- A skirt round a turning work table. It keeps spatter and metal dust off the hub and the earth brush below.
- Table plate: 356 mm across, 22 mm thick, with a rim left as cut by laser.
- Threads in the rim: five M5, 11 mm below the table's face, at 0, 90, 180, 264 and 276°.
- Above: a work plate 320 mm square lies on the table's face, and its corners reach out past the rim. Nothing may lift it.
- Below: fixed parts rise to 97 mm under the table's face.
- The table turns at up to 125°/s and tilts on edge both ways.
- Loads: its own weight, and knocks from tools.
- 100 a year.

The skirt hangs from the rim and carries nothing, so sheet is enough: S235, 2 mm thick, cut flat with its holes and then rolled.

Its inside is 356.6 mm across, 0.6 more than the plate, because a laser-cut rim is not quite true. The top edge stays 1 mm below the table's face, or the corners of the work plate would ride on it. The lower edge lies 88 mm below the face, 9 mm above the fixed parts, and covers 66 mm under the plate.

A rolled strip has a joint. I put it at 270°, between the two close threads, so that each end has its own M5 screw 5.5° away. The gap is 1°, about 3 mm. Below the plate the ends would still spring apart, so each has three holes of 4.5 mm for screws into a strap behind the joint.

The model, in CadQuery:

```python
"""Table band. z = 0 is its lower edge, 88 below the table's face, and z runs up toward that face."""

import cadquery as cq

CLEAR = {3: 3.4, 4: 4.5, 5: 5.5, 6: 6.6, 8: 9, 10: 11, 12: 13.5, 16: 17.5}


def holes(angle, heights, d, depth):
    """Drills for radial holes at one angle of the band, from its outside inward."""
    return (
        cq.Workplane("YZ", origin=(BAND_D / 2, 0, 0))
        .pushPoints([(0, z) for z in heights])
        .circle(d / 2)
        .extrude(-depth)
        .rotate((0, 0, 0), (0, 0, 1), angle)
    )


TABLE_D = 356
TABLE_T = 22
BAND_T, BAND_H = 2, 88
BAND_BORE = TABLE_D + 0.6  # clears the laser-cut rim
BAND_D = BAND_BORE + 2 * BAND_T
BAND_SEAM, BAND_GAP = -90, 1  # degrees
BAND_ANGLES = [BAND_SEAM + a for a in (-6, 6, 90, 180, 270)]
z1 = BAND_H - 1
start = BAND_SEAM + BAND_GAP / 2
angle = 360 - BAND_GAP

strip = (
    cq.Workplane("XZ")
    .moveTo(BAND_BORE / 2, 0)
    .lineTo(BAND_D / 2, 0)
    .lineTo(BAND_D / 2, z1)
    .lineTo(BAND_BORE / 2, z1)
    .close()
    .revolve(angle, (0, 0, 0), (0, 1, 0))
    .rotate((0, 0, 0), (0, 0, 1), start)
)

# screws
for a in BAND_ANGLES:
    strip = strip.cut(holes(a, [BAND_H - TABLE_T / 2], CLEAR[5], BAND_T + 1))

# seam screws
for a in (-5, 5):
    strip = strip.cut(holes(BAND_SEAM + a, (9, 31, 53), CLEAR[4], BAND_T + 1))

result = strip
```
